- Spray tank that lifts out of the top of a drone's frame. It holds 30 litres plus at least 10% of air space.
- Datum: the ground under the frame's middle; x forward, z up.
- It rests on two beams, tops at z = 496, from y = ±152 to ±178. Corner blocks face it at x = ±238.
- Between the beams and below them there is room from x = −185 to 240 and y = ±134.
- Four latches at x = ±194, 16 mm wide, swing in to y = ±159, with their undersides at z = 516.5.
- Screw cap: 144 mm neck at x = 40, rim at z = 666.
- Underneath, at z = 222: drain fitting at x = 50 and outlet fitting at x = 138, with 24 mm pilots; level sensor at x = 90, M10; four welded bosses for the pumps' bracket, 18 mm across, at x = 122 and 146, y = ±30.
- Must drain to the outlet; crop chemicals, sunlight, hard landings.
- 1,200 a year.

A large hollow body at 1,200 a year suits rotomoulding; a blow-moulding tool would cost far more. HDPE resists the chemicals, and the fittings can be spin-welded to it. It must be a UV-stabilised grade, as plain HDPE turns brittle in the sun. The wall is 3 mm.

The shape follows the frame. A wide upper body sits on the beams with a half width of 170 mm. Below it a belly of 131 mm half width passes between the beams and funnels down to a small flat floor, where the outlet is. Together they hold about 38 litres.

The shoulder between the two would not drain fully if it were level inside: it measures about 0.06 m², and each millimetre of liquid left on it is 0.06 litres. So the shoulder and the floors of the sills fall 2° toward the belly. Over the 10 mm that bears on each beam that is 0.3 mm, which the wall's give takes up. Behind x = −185 and outside y = ±134 the shoulder hangs up to 0.7 mm below the beams' tops, and is still 5 mm clear of the bus board's cover and 7 mm clear of the cable ducts.

A sill across each end stops 3.5 mm short of the corner blocks, at x = ±234.5, to guide the tank into its place as it is lowered. Rotomoulded polyethylene commonly varies by ±1%, which is 4.7 mm on the 469 mm over the sills, and 30 °C of warming adds 2 mm: 6.7 mm in all, against 7 mm of play. With gaps of 2 mm a long tank would jam. At the four corners the sides are set back to y = 156 above a ledge at z = 516, which gives the latches something to hold.

The neck carries four short thread starts, so the cap needs only a part turn. The mouth and the floor holes are cut after moulding.

The model, in CadQuery:

```python
"""Tank."""

import math
import cadquery as cq

PX = (1, 0, 0)
NZ = (0, 0, -1)
BOTH = (1, -1)
DRAFT = 1
BEAM_H = 60
SIDE_Z = 466
BLOCK = 44
BLOCK_X = 260
SIDE_END = BLOCK_X - BLOCK / 2
TANK_WALL, TANK_BLEND, TANK_SEAT, TANK_FLOOR, TANK_TOP = 3, 3, SIDE_Z + BEAM_H / 2, 222, 644
TANK_RIM, TANK_FALL = TANK_SEAT + 0.25, 2  # the shoulder falls by so many degrees from its rim to the belly, and meets the beams on its way
TANK_SHOULDER = (3, 432, 322, 30, 3)  # x of its middle, length, width, corner radius and depth; it ends inside the belly
TANK_UPPER = dict(side=[(-226, TANK_RIM), (232.5, TANK_RIM), (232.5, 598), (124, TANK_TOP), (-190, TANK_TOP), (-226, 606)],
                  front=[(170, TANK_RIM), (166, 604), (105, TANK_TOP)], plan=[(231.5, 0), (228.5, 146), (210.5, 172), (-210, 172), (-222, 154), (-225, 0)], radius=8)
TANK_HUMP = dict(side=[(-219, 540), (-70, 540), (-126, 656), (-200, 656), (-219, 622)], front=[(162, 540), (162, 616), (98, 656)], radius=8)
SILL_X, SILL_Y, SILL_FOOT, SILL_TOP = SIDE_END - 3.5, 156, TANK_SEAT + 0.5, TANK_SEAT + 17  # a sill at each end locates the tank between the corner blocks
TANK_SILLS = dict(side=[(-SILL_X, SILL_FOOT + 1), (29 - SILL_X, SILL_FOOT), (SILL_X - 29, SILL_FOOT), (SILL_X, SILL_FOOT + 1), (SILL_X, SILL_TOP), (-SILL_X, SILL_TOP)],
                  front=[(SILL_Y, TANK_SEAT), (SILL_Y, SILL_TOP)], radius=6)  # their floors fall inward, 1 in 29
BELLY_ROWS = [(216, 30, 162, 42, 3.4), (228, 2, 181, 66, 3.4), (246, -20, 196, 87, 3.5), (272, -42, 208, 106, 3.7), (305, -68, 216, 121, 4), (345, -98, 219, 129, 4.3),
              (390, -131, 214, 131, 4.6), (434, -157, 201, 131, 4.8), (476, -161, 196, 131, 4.8), (520, -161, 196, 131, 4.8)]
RECESS_X, RECESS_Y, RECESS_Z, RECESS_EDGE = 172, 156, (516, 576), 5.5
FILLER_X = 40
FILLER_D = 144
FILLER_TOP = 666
FILLER_MOUTH = 126
CAP_SKIRT = 17
FILLER_LEAD = 16
FILLER_STARTS = 4
LUG_SIZE = 3.5
NECK_LUG_T = 3
LUG_DROP = 12
NECK_LUG = 56
DRAIN_X = 50
OUTLET_X = 138
FITTING_D = 24
CAP_SEAL_T = 3
LEVEL_AT = (90, 0)
CAP = (FILLER_X, 0, FILLER_TOP + CAP_SEAL_T)


def brick(x, y, z):
    (x0, x1), (y0, y1), (z0, z1) = (sorted(v) if isinstance(v, tuple) else (-v, v) for v in (x, y, z))
    return cq.Workplane("XY", origin=(x0, y0, z0)).box(x1 - x0, y1 - y0, z1 - z0, centered=False)


def grown(body, amount):
    """The body, larger by this amount all round, with rounded edges."""
    hollow = body.solids().shell(amount).val()
    outer = max(hollow.Shells(), key=lambda shell: shell.BoundingBox().DiagonalLength)
    return cq.Workplane(obj=cq.Solid.makeSolid(outer))


def blended(body, tool, radius):
    """Fillets the edges that the tool's surface has left on the body."""
    surface = cq.Compound.makeCompound(tool.val().Shells())
    own_edges = cq.Compound.makeCompound(tool.edges().vals())

    def is_seam(edge):
        points = [cq.Vertex.makeVertex(*edge.positionAt(d).toTuple()) for d in (0.4, 0.7)]
        return all(p.distance(surface) < 0.01 for p in points) and any(p.distance(own_edges) > 0.01 for p in points)

    return body.edges().filter(is_seam).fillet(radius)


def faceted(side, front, plan=None, radius=4, inset=0):
    """A convex body with rounded edges, symmetric about y = 0, that has these outlines; inset gives the room inside a wall."""
    views = [("XZ", side), ("YZ", front + [(-y, z) for y, z in front[::-1]])]
    if plan:
        views.append(("XY", plan + [(x, -y) for x, y in plan[::-1] if y]))
    prisms = [cq.Workplane(plane).workplane(offset=-900).polyline(corners).close()
              .offset2D(-radius, "intersection").extrude(1800) for plane, corners in views]
    body = prisms[0]
    for prism in prisms[1:]:
        body = body.intersect(prism)
    return grown(body, radius - inset)


def drafted(plane, length, width, r, height, draft=DRAFT):
    """A rounded rectangle on the plane that narrows as it rises."""
    less = abs(height) * math.tan(math.radians(draft))
    foot = cq.Sketch().rect(length, width)
    top = cq.Sketch().rect(length - 2 * less, width - 2 * less)
    if r:
        foot, top = foot.vertices().fillet(r), top.vertices().fillet(r)
    return cq.Workplane(plane).placeSketch(foot, top.moved(cq.Location(cq.Vector(0, 0, height)))).loft(ruled=True)


def thread_lugs(inner, outer, z, span, thick=LUG_SIZE):
    """One short start of the filler's thread in each quarter; z is the middle of its underside."""
    rise = FILLER_LEAD * span / 360
    path = cq.Wire.makeHelix(FILLER_LEAD, rise, inner, cq.Vector(0, 0, z - rise / 2))
    lug = (cq.Workplane("XZ").moveTo(inner, z - rise / 2)
           .rect(outer - inner, thick, centered=False).sweep(path, isFrenet=True))
    return [lug.rotate((0, 0, 0), (0, 0, 1), 360 / FILLER_STARTS * k - span / 2) for k in range(FILLER_STARTS)]


def belly(inset=0):
    """The funnel under the frame: one smooth skin, full at the front, on a flat floor."""
    sections = []
    for k, (z, *sizes, n) in enumerate(BELLY_ROWS):
        below, above = BELLY_ROWS[max(k - 1, 0)], BELLY_ROWS[min(k + 1, len(BELLY_ROWS) - 1)]
        back, front, half = (size + inward * inset * math.hypot(1, (b - a) / (above[0] - below[0])) for size, inward, a, b in zip(sizes, (1, -1, -1), below[1:], above[1:]))
        rays = [(math.cos(math.radians(turn)), math.sin(math.radians(turn))) for turn in range(0, 181, 10)]
        flank = [((back + front) / 2 + (front - back) / 2 * c * (abs(c)**n + s**n)**(-1 / n), half * s * (abs(c)**n + s**n)**(-1 / n)) for c, s in rays]
        step = half * math.radians(10)
        sections.append(cq.Wire.assembleEdges([
            cq.Edge.makeSpline([cq.Vector(x, j * y, z) for x, y in flank[::j]],
                               tangents=[cq.Vector(0, j * step, 0), cq.Vector(0, -j * step, 0)],
                               parameters=list(range(len(flank))), scale=False) for j in BOTH]))
    return cq.Workplane(obj=cq.Solid.makeLoft(sections)).cut(brick(300, 300, (200, TANK_FLOOR + inset)))


def tank_skin(inset=0):
    shoulder = cq.Plane(origin=(TANK_SHOULDER[0], 0, TANK_RIM + inset), xDir=PX, normal=NZ)
    skin = faceted(**TANK_UPPER, inset=inset).union(drafted(shoulder, *TANK_SHOULDER[1:], 90 - TANK_FALL))  # the shoulder drains into the belly
    neck = (cq.Workplane("XY", origin=(FILLER_X, 0, FILLER_TOP - inset)).circle(FILLER_D / 2 - inset).extrude(-50)
            .faces(">Z").edges().fillet(TANK_WALL + 1 - inset))
    for body in (faceted(**TANK_HUMP, inset=inset), faceted(**TANK_SILLS, inset=inset), belly(inset), neck):
        skin = blended(skin.union(body), body, TANK_BLEND + inset)
    for i in BOTH:  # the corners are set back above the ledges that the latches hold
        for j in BOTH:
            floor = cq.Plane(origin=(i * (RECESS_X + 50), j * (RECESS_Y + TANK_BLEND), sum(RECESS_Z) / 2), xDir=PX, normal=(0, j, 0))
            room = drafted(floor, 100 - 2 * TANK_BLEND, RECESS_Z[1] - RECESS_Z[0] - 2 * TANK_BLEND, 0, 30, -DRAFT)
            room = grown(room, TANK_BLEND + inset)
            skin = blended(skin.cut(room), room, RECESS_EDGE - inset)
    if not inset:
        lugs = thread_lugs(FILLER_D / 2 - 1, FILLER_D / 2 + LUG_SIZE, -LUG_DROP, NECK_LUG, NECK_LUG_T)
        for k, lug in enumerate(lugs):
            skin = skin.union((lug.intersect(brick(32, 90, 20)) if k % 2 else lug).translate(CAP))  # their ends draw from the mould
        stop = brick((12, 16), (FILLER_D / 2 - 3, FILLER_D / 2 + 1.5), (-CAP_SKIRT + 1, 2 - LUG_DROP))
        for turn in (0, 180):  # stops for the cap
            skin = skin.union(stop.rotate((0, 0, 0), (0, 0, 1), turn).translate(CAP))
    return skin


fittings = (cq.Workplane("XY", origin=(0, 0, TANK_FLOOR)).pushPoints([(DRAIN_X, 0), (OUTLET_X, 0)])
            .circle((FITTING_D + 0.5) / 2).extrude(TANK_WALL + 1))
level = cq.Workplane("XY", origin=(*LEVEL_AT, TANK_FLOOR)).circle(10.5 / 2).extrude(TANK_WALL + 1)
mouth = cq.Workplane("XY", origin=(FILLER_X, 0, FILLER_TOP)).circle(FILLER_MOUTH / 2).extrude(-(TANK_WALL + 1))

tank = tank_skin().cut(tank_skin(TANK_WALL)).cut(fittings).cut(level).cut(mouth)

result = tank
```
